Design the small fastener that fixes a contact tag to the end wall of a battery holder. At the plus end it is also the contact that the cell touches.

- Stack to clamp: a 0.3 mm tag on the inside and a 1.1 mm plastic wall, both with 3 mm holes.
- Outside, the wall has a round recess, 6.4 mm across and 0.4 mm deep, for the closed end.
- At the plus end the cell comes down from above, and its 5 mm button slides across the part under a 3 N spring force. It must not catch.
- There, two ribs of the holder flank the part, 6.6 mm apart, and stand 1.4 mm off the tag's face. The cell's shoulder, 1 mm behind the button's face, slides down them, so the button stays at least 0.4 mm off the tag.
- At the minus end the part sits inside a coil spring with a 4.6 mm bore, without touching it.
- The wall is thin plastic, which closing must not crack.
- Two go into each product, 40,000 a year.

Closing it against plastic calls for a soft metal and a gentle spread, so it is brass C260, headed and hollowed from wire. The body is 2.8 mm with a 1.8 mm bore, which leaves a 0.5 mm wall to roll over.

A star punch splits the tail into six petals as it turns them out to 4.6 mm. Separate petals bend outward more easily than a whole ring, which spares the plastic. They lie in the recess and stand only 0.1 mm out of it.

The inner flange is 4.2 mm across, so it clears the spring's bore by 0.2 mm all round. It is 0.8 mm high, but its rim is only 0.4 mm, and the holder's ribs keep the button from dropping below that. From there a cone rises to a 2.4 mm crown, and the cell's button rides up this slope instead of catching on a square edge. The same piece serves both ends.

CAD program (build123d, mm):

```python
"""Eyelet. As set: the flange lies under z = 0 and clamps the tag, and the far end is rolled over on the holder's wall."""

from build123d import *

STANDING = (Align.CENTER, Align.CENTER, Align.MIN)
HOLDER_END = 1.5
EYELET_RECESS = 0.4
EYELET_D, EYELET_BORE, EYELET_ROLL_D, EYELET_ROLL = 2.8, 1.8, 4.6, 0.5
EYELET_FLANGE_D, EYELET_FLANGE, EYELET_RIM, EYELET_CROWN_D = 4.2, 0.8, 0.4, 2.4  # the cell's button rides up its cone
EYELET_PETALS = 6
EYELET_SPLIT = 0.25
TAG_T = 0.3
EYELET_GRIP = TAG_T + HOLDER_END - EYELET_RECESS
EYELET_HEAD = [(EYELET_CROWN_D / 2, -EYELET_FLANGE), (EYELET_FLANGE_D / 2, -EYELET_RIM), (EYELET_FLANGE_D / 2, 0), (EYELET_D / 2, 0)]

with BuildPart() as eyelet:
    with BuildSketch(Plane.XZ) as section:
        top = EYELET_GRIP + EYELET_ROLL
        Polygon((EYELET_BORE / 2, -EYELET_FLANGE), *EYELET_HEAD, (EYELET_D / 2, EYELET_GRIP), (EYELET_ROLL_D / 2, EYELET_GRIP),
                (EYELET_ROLL_D / 2, top), (EYELET_BORE / 2, top), align=None)
        fillet(section.vertices().group_by(Axis.Y)[-1].sort_by(Axis.X)[0], 0.8)
        fillet(section.vertices().group_by(Axis.Y)[-1].sort_by(Axis.X)[-1], 0.4)
    revolve(axis=Axis.Z)
    with Locations((0, 0, EYELET_GRIP + 0.1)):  # the star punch splits the rolled end into petals; drawn as grooves that leave a 0.1 skin, where the real splits go through
        with PolarLocations(EYELET_ROLL_D / 2, EYELET_PETALS):
            Box(EYELET_ROLL_D - EYELET_BORE, EYELET_SPLIT, EYELET_ROLL, align=STANDING, mode=Mode.SUBTRACT)

result = eyelet.part
```
